Users of our robot pedestal hang small boxes and cable trays on its column. Please design the fixing for them, to go on the column's flat side at two heights. The column is a closed steel tube, 300 mm square with 8 mm walls and corners rounded to 16 mm, so 268 mm of each side is flat. From the column's centre line, the boxes' M8 screws sit 90 mm to the left and right. The wall behind is not drilled in advance, because not every user needs the points; whoever does will drill on through it. The boxes are light, 10 kg at most. The column is painted after this part is on. We need 200 a year.

This is a strip of 8 mm S235, cut by laser and welded flat to the column before painting. At 210 mm long it leaves 29 mm of flat wall at each end for the weld. Its height is 25 mm.

Two 9 mm holes, 180 mm apart, suit M8 screws. Each keeps 8 mm of steel above and below, and 10.5 mm to the end. The closed wall lies behind them, so the holes first serve as drill guides: a 9 mm drill, turned only until its point marks the wall, finds the right pitch without marking out. From that mark the user drills on through the column at 6.8 mm and taps M8. The wall's 8 mm of thread then holds the screw, and no nut is needed inside the tube; drilled through at 9 mm, the wall would hold nothing.

With the strip, the column is 16 mm thick at each screw. A 10 kg box puts about 50 N on each, so strength decides nothing here. The corners are rounded to 4 mm.

CAD program (CadQuery, mm):

```python
"""Pedestal strap."""

import cadquery as cq

STRAP = (210, 25, 8)
STRAP_HOLES = (90, 9)


def make_pedestal_strap():
    return (
        cq.Workplane("XY")
        .box(*STRAP, centered=(True, True, False))
        .edges("|Z")
        .fillet(4)
        .cut(
            cq.Workplane("XY")
            .pushPoints([(s * STRAP_HOLES[0], 0) for s in (-1, 1)])
            .circle(STRAP_HOLES[1] / 2)
            .extrude(STRAP[2])
        )
    )


result = make_pedestal_strap()
```
